Heat from a 50 W foil mat has to reach a removable tube block, 71 x 47 mm, and a burst tube must not reach the mat. Measured from the centre of the block's underside, M3 screws pull the block down at (-20.25, 7.8) and (20.25, -7.8), 670 N each and 6 mm into the thread. Below lies the mat, 70 x 46 x 1.5 mm, pressed by foam that needs a 2.1 mm gap over a 2 mm plate; mat and plate have 9 mm holes at the centre and at both screws. M3 screws at (±24, ±31) clamp everything up to insert heads at z 5, where a 3 mm wide seal of 78.6 x 54.6 mm also lies. A sensor with a 6 mm M3 stud belongs under the block's centre, and a safety cut-out, M4 on a 16 mm hexagon, at (0, -32.5). It runs at up to 105 °C; 10,000 a year.

The mat must stay dry, so this is a tub with no hole through it inside its rim. At 10,000 a year it is die-cast in A380; only the seat and rim are milled, in one set-up, because they need to be flat and parallel.

The floor is 4 mm thick, too thin for a blind M3 thread. Three 7 mm bosses reach 5.6 mm further down through the holes in mat and plate. Drilled 7.8 mm deep, each keeps 1.8 mm of metal at the end. The sensor enters the middle one from below.

A moat 1 mm deep surrounds the block's seat, so grit and the block's edges stay off it. The wall is 5 mm high and 3 mm wide at the rim, as the seal asks.

Outside the wall, four columns carry the clamp screws and end 3.6 mm under the floor, which sets the gap for mat and foam. An 18 mm lug takes the cut-out. Draft is 1.5 degrees outside and 3 in the pocket.

The model, in CadQuery:

```python
"""Chamber."""

import math

import cadquery as cq

CLEAR_D = 3.4
BLOCK_L = 71
BLOCK_W = 47
PITCH_X, PITCH_Y = 13.5, 15.6
BLOCK_SCREWS = [(-1.5 * PITCH_X, PITCH_Y / 2), (1.5 * PITCH_X, -PITCH_Y / 2)]
TUB, POCKET, TUB_H, TUB_FLOOR, MOAT = (78.6, 54.6), (72.6, 48.6), 5, 4, 1
COLUMN_X, COLUMN_Y, COLUMN_D = 24, 31, 7
COLUMNS = [(x, y) for x in (-COLUMN_X, COLUMN_X) for y in (-COLUMN_Y, COLUMN_Y)]
SENSOR_AT, CUT_OUT_AT, CUT_OUT_SEAT = (0, 0), (0, -32.5), 18
FLOOR_BOSSES, FLOOR_BOSS_D = [*BLOCK_SCREWS, SENSOR_AT], 7
BOSS_THREAD, BOSS_DRILL, BOSS_SINK = 7, 7.8, 3.6  # blind M3, so that the floor stays tight
HEATER_T = 1.5
FOAM_GAP = 2.1
PLATE_T = 2
HEATER_GAP = HEATER_T + FOAM_GAP
FLOOR_BOSS_H = HEATER_GAP + PLATE_T


def rounded_rect(length, width, radius):
    return cq.Sketch().rect(length, width).vertices().fillet(radius).reset()


def tub_outline(z, inset=0):
    """With four columns, and the lug on which the cut-out lies with its whole face."""
    x, y = TUB[0] / 2 - inset, TUB[1] / 2 - inset
    corner, fillet = 4.5 - inset, 1 + inset
    column, seat = COLUMN_D / 2 - inset, CUT_OUT_SEAT / 2 - inset

    # where the lug's fillets touch the side of the tub and the lug
    seat_y = -CUT_OUT_AT[1]
    drop = seat_y - y - fillet
    reach = math.sqrt((seat + fillet) ** 2 - drop**2)
    share = seat / (seat + fillet)
    neck_x, neck_y = share * reach, seat_y - share * drop

    plan = cq.Workplane(origin=(0, 0, z)).moveTo(-x, corner - y)
    for side in (1, -1):  # the second side is drawn turned by 180 degrees

        def line(px, py):
            return plan.lineTo(side * px, side * py)

        def arc(px, py):
            return plan.tangentArcPoint((side * px, side * py), relative=False)

        plan = line(-x, y - corner)
        plan = arc(corner - x, y)
        for column_x in (-COLUMN_X, COLUMN_X):
            plan = line(column_x - column - fillet, y)
            plan = arc(column_x - column, y + fillet)
            plan = line(column_x - column, COLUMN_Y)
            plan = arc(column_x + column, COLUMN_Y)
            plan = line(column_x + column, y + fillet)
            plan = arc(column_x + column + fillet, y)
            if side == -1 and column_x < 0:
                plan = line(-reach, y)
                plan = arc(-neck_x, neck_y)
                plan = arc(neck_x, neck_y)
                plan = arc(reach, y)
        plan = line(x - corner, y)
        plan = arc(x, y - corner)
    return plan.close().val()


def chamber_casting():
    """z = 0 is the floor that the block stands on."""
    inset = (TUB_H + TUB_FLOOR) * math.tan(math.radians(1.5))
    tub = cq.Workplane(obj=cq.Solid.makeLoft([tub_outline(TUB_H), tub_outline(-TUB_FLOOR, inset)], True))
    pocket = (
        cq.Workplane(origin=(0, 0, TUB_H))
        .placeSketch(rounded_rect(*POCKET, 1.5))
        .extrude(-TUB_H - MOAT, taper=3)
    )
    # the moat round this seat keeps grit and the block's edges off it
    seat = (
        cq.Workplane(origin=(0, 0, -MOAT))
        .placeSketch(rounded_rect(BLOCK_L - 4, BLOCK_W - 4, 6))
        .extrude(MOAT, taper=5)
    )
    tub = (
        tub.cut(pocket)
        .union(seat)
        .edges(cq.selectors.BoxSelector((-50, -50, -MOAT - 0.1), (50, 50, -MOAT + 0.1), boundingbox=True))
        .fillet(0.8)
    )
    for places, d, h in ((COLUMNS, COLUMN_D - 0.8, HEATER_GAP), (FLOOR_BOSSES, FLOOR_BOSS_D, FLOOR_BOSS_H)):
        tub = tub.union(
            cq.Workplane(origin=(0, 0, -TUB_FLOOR)).pushPoints(places).circle(d / 2).extrude(-h, taper=2)
        )
    return tub


tub = (
    chamber_casting()
    .copyWorkplane(cq.Workplane(origin=(0, 0, TUB_H)))
    .pushPoints(COLUMNS)
    .hole(CLEAR_D)
    .pushPoints([CUT_OUT_AT])  # M4
    .hole(4)
)
underside = cq.Plane(origin=(*SENSOR_AT, -TUB_FLOOR - FLOOR_BOSS_H), xDir=(1, 0, 0), normal=(0, 0, -1))
for plane, places in ((cq.Plane.XY(), BLOCK_SCREWS), (underside, [(0, 0)])):
    tub = (
        tub.copyWorkplane(cq.Workplane(plane))
        .pushPoints(places)
        .cskHole(3, BOSS_SINK, 90, depth=BOSS_THREAD)
        .pushPoints(places)
        .hole(2.5, BOSS_DRILL)
    )

result = tub
```
